- Closes the cup from which a drone's spray head hangs, and keeps its rubber bush in place.
- Datum: the cup's lower face, on the hanging tube's axis.
- Cup: 44 mm outside, with a 30 mm chamber 10 mm deep.
- Bush: a 30 mm shoulder, 11.5 mm high when free, sits in the chamber; its 26 mm neck comes out below, round a 20 mm tube.
- The tube hangs on a cross pin 28 mm long, 5 mm above the datum.
- Two M3 screws come from below, 18.5 mm to either side of the axis.
- If the rubber tears, the 0.25 kg head must not fall.
- Crop spray; 600 a year.

The ring has two jobs: to squeeze the bush by 1.5 mm, and to catch the head if the rubber fails. One size settles both. A bore of 26 mm fits the bush's neck and leaves a 2 mm ledge under its shoulder. It is also narrower than the 28 mm pin, so if the bush tears, the tube hangs on the ring by its pin.

The ring is 8 mm thick. Over that length only 3 mm of rubber lies between it and the tube, which limits how far the head can swing.

I turn it from acetal bar, since the shape is round and 600 a year would hardly repay a mould. The two screw holes are drilled in a jig. The outside is 50 mm, which leaves 4.8 mm of material beyond them. The bore's lower edge is chamfered, so that the moving rubber isn't cut.

The model, in FreeCAD:

```python
"""Drop ring. z = 0 is its upper face, which lies on the cup's lower face; z points down."""

import FreeCAD as App
import Part
from FreeCAD import Vector

DROP_SCREWS = [(0, -18.5), (0, 18.5)]
RING_D = 50
RING_T = 8
BUSH_NECK = 26
CLEAR = {3: 3.4, 4: 4.5, 5: 5.5}


def turned(profile):
    """Revolves points (diameter, height) about the z axis."""
    points = [Vector(d / 2, 0, z) for d, z in profile]
    face = Part.Face(Part.makePolygon(points + points[:1]))
    return face.revolve(Vector(0, 0, 0), Vector(0, 0, 1), 360)


ring = turned([(BUSH_NECK, 0), (RING_D, 0), (RING_D, RING_T - 1), (RING_D - 2, RING_T), (BUSH_NECK + 1, RING_T), (BUSH_NECK, RING_T - 0.5)])
for x, y in DROP_SCREWS:
    ring = ring.cut(Part.makeCylinder(CLEAR[3] / 2, RING_T + 2, Vector(x, y, -1)))

result = ring
Part.show(result)
```
